Each arm of an analyzer sits on a vertical post, which this part raises and lowers while the post turns. Datum: post axis at x 0, y 0; the part's top face at z 0.

- The post turns in a 6800 bearing (10 × 19 × 5), flush with the top, which must float 0.5 mm sideways. Below it a 12.6 mm neck passes down to an 18 mm collar, whose top is at z −14.5.
- A 1 mm cover with 3.4 mm holes at (15, ±9) keeps the bearing in.
- A lead-screw nut sits at x 34: body 10.2, flange 22 against the underside, M3 threads at y ±8, screwed from above.
- A bush, 8.03 × 12, runs on a fixed rod at x 54.
- A hanging rod circles the post from 90° to 270°, its inner side at 13.5 mm radius.
- A sensor begins at x 63.
- Lift force 30 N, peak 50 N, at 250 mm/s.
- 1,000 a year.

Three vertical axes have to stay parallel, so the part is one milled block, with bearing pocket and bush seat finished in the same set-up. Aluminium keeps the lifted mass down.

Thickness is 14 mm: it holds the 12 mm bush and stays 0.5 mm above the post's collar. The end round the post has a 12.5 mm radius and the body is 25 wide, so the circling rod passes with 1 mm to spare. The other end stops at x 61, 2 mm before the sensor.

The bearing pocket is 20 across for the float, and 5.05 deep so that the cover does not pinch the ring. A 15 mm hole below it clears the neck.

The peak force acts 34 mm from the nut: 50 × 34 = 1,700 N mm. At the nut's three holes 7.7 mm of width remain, with a section modulus of 251 mm³, so the stress is 7 MPa.

CAD program (CadQuery, mm):

```python
"""Carriage. Drawn 213 higher than the brief's datum: its top face lies at z 213, and the post's axis at x 0, y 0."""

import cadquery as cq

PITCH = {2: 0.4, 3: 0.5, 4: 0.7, 6: 1, 8: 1.25, 10: 1, 12: 1}  # M10 and M12 are fine threads
TAP_DRILL = {2: 1.6, 3: 2.5, 4: 3.3, 6: 5, 8: 6.8, 12: 11}
CLEAR = {3: 3.4, 4: 4.5, 6: 6.6}
B6800 = (10, 19, 5)
SCREW_X = 34
GUIDE_X = 54
CARRIAGE_Z = (199, 213)
KEEPER_SCREWS = [(15, -9), (15, 9)]
NUT_SCREW_Y = 8
BUSH_SEAT = 8
BEARING_FLOAT = 0.5  # of the post's bearing in the carriage, which only lifts it


def tap(part, points, m, depth):
    """A blind thread, with its tap drill two pitches deeper."""
    return (
        part.pushPoints(points)
        .hole(m, depth)
        .pushPoints(points)
        .hole(TAP_DRILL[m], depth + 2 * PITCH[m])
    )


BEARING_POCKET = (B6800[1] + 2 * BEARING_FLOAT, B6800[2] + 0.05)

z0, z1 = CARRIAGE_Z
carriage = (
    cq.Workplane("XY", origin=(0, 0, z0))
    .moveTo(0, -12.5)
    .lineTo(GUIDE_X + 7, -12.5)
    .lineTo(GUIDE_X + 7, 12.5)
    .lineTo(0, 12.5)
    .threePointArc((-12.5, 0), (0, -12.5))
    .close()
    .extrude(z1 - z0)
    .faces(">Z")
    .workplane(origin=(0, 0, z1))
    .pushPoints([(0, 0)])
    .cboreHole(15, *BEARING_POCKET)
    .pushPoints([(SCREW_X, 0)])
    .hole(10.5)
    .pushPoints([(SCREW_X, s * NUT_SCREW_Y) for s in (-1, 1)])
    .hole(CLEAR[3])
    .pushPoints([(GUIDE_X, 0)])
    .cskHole(BUSH_SEAT, BUSH_SEAT + 2 * 0.4, 90)
)
carriage = tap(carriage, KEEPER_SCREWS, 3, 7)

result = carriage
```
